At the front end of a small engine's shaft, one part must hold the flywheel and also crank a light displacer. Distances run forward from the front bearing's face.

- Shaft: 2.99 mm, ending at 9.8 mm. It has a flat 1.2 mm from its centre, from 1.5 to 5.5 mm, for an M3 × 4 set screw.
- Bearing: only its inner ring, 4.3 mm across, may be touched. Leave 0.1 mm of play.
- Up to 3.5 mm, the part turns inside a 13 mm recess.
- Flywheel: 1 mm sheet, from 5.5 to 6.5 mm, with a 12 mm bore cut by a flat 5.5 mm from the centre.
- Crank pin: 2 × 10 mm, grooved over half its length, 4 mm off centre. It carries a 0.8 mm link centred at 12 mm, with under 0.1 N on it.
- Seen from the front, the shaft's flat lies a quarter turn clockwise from the pin.
- 20,000 a year.

One aluminium turning does both jobs, which saves a separate crank and a second fastening on the shaft.

The flywheel slips over an 11.95 mm boss from behind and is glued against a 19 mm shoulder. A flat on the boss, 5.45 mm from the centre, drives it. The boss clears the recess by 0.5 mm all round. A collar 4.2 mm wide and 0.4 mm long faces the bearing's inner ring and nothing else.

The set screw enters through the boss's flat, 3.5 mm from the bearing and behind the wheel. When tight, it ends 0.25 mm below the surface, so nothing sticks out.

The pin's hole is reamed 5 mm deep from the front. There a step to 1.8 mm stops the pin, leaving 5 mm outside for the link. About 1 mm of metal remains between the hole and the boss's outside, and 1.5 mm to the shaft's bore. The front face tapers to 14.5 mm.

The model, in CadQuery:

```python
"""Hub. Carries the flywheel and is the displacer's crank.

z runs backward from the hub's front face; the front bearing's face lies at z = 10.
"""

import cadquery as cq

SET_SCREW = 3
BEARING_BORE = 3
PIN_D = 2
GLUE_PLAY = 0.05
PIN_PILOT = 1.8
EDGE = 0.2
WHEEL_BORE, WHEEL_FLAT = 12, 5.5  # driven by the flat on the hub's boss
HUB_D = 19
HUB_FACE_D = 14.5
HUB_T = 3.5
HUB_LAND = 0.7
BOSS_D, BOSS_FLAT, BOSS_L = WHEEL_BORE - GLUE_PLAY, WHEEL_FLAT - GLUE_PLAY, 6
COLLAR_D, COLLAR_L = 4.2, 0.4  # bears on the bearing's inner ring only
CRANK_D = 16
DISPLACER_THROW = 4
HUB_L = HUB_T + BOSS_L + COLLAR_L
HUB_SCREW_AT = 6.5
PIN_IN_HUB = 5


def crank_holes(length, throw, pin_depth, screw_at):
    """The shaft's bore, the set screw's thread on +y, and on +x the pin's hole, reamed from z = 0 to the step that stops the pin."""
    bore = (
        cq.Workplane("XZ")
        .polyline([
            (0, 0),
            (BEARING_BORE / 2 + EDGE, 0),
            (BEARING_BORE / 2, EDGE),
            (BEARING_BORE / 2, length),
            (0, length),
        ])
        .close()
        .revolve(360, (0, 0), (0, 1))
    )
    pilot = cq.Workplane("XY", origin=(throw, 0, 0)).circle(PIN_PILOT / 2).extrude(length)
    pin = cq.Workplane("XY", origin=(throw, 0, 0)).circle(PIN_D / 2).extrude(pin_depth)
    screw = (
        cq.Workplane("XZ", origin=(0, 0, screw_at))
        .circle(SET_SCREW / 2).extrude(-CRANK_D)
    )
    return bore.union(pilot).union(pin).union(screw)


boss = (
    cq.Workplane("XY", origin=(0, 0, HUB_T))
    .circle(BOSS_D / 2).extrude(BOSS_L)
    .cut(
        cq.Workplane("XY", origin=(0, BOSS_FLAT, HUB_T))
        .box(2 * BOSS_D, BOSS_D, BOSS_L, centered=(True, False, False))
    )
)

hub = (
    cq.Workplane("XZ")
    .polyline([
        (0, 0),
        (HUB_FACE_D / 2, 0),
        (HUB_D / 2, HUB_T - HUB_LAND),
        (HUB_D / 2, HUB_T),
        (0, HUB_T),
    ])
    .close()
    .revolve(360, (0, 0), (0, 1))
    .union(boss)
    .union(cq.Workplane("XY").circle(COLLAR_D / 2).extrude(HUB_L))
    .cut(crank_holes(HUB_L, DISPLACER_THROW, PIN_IN_HUB, HUB_SCREW_AT))
)

result = hub
```
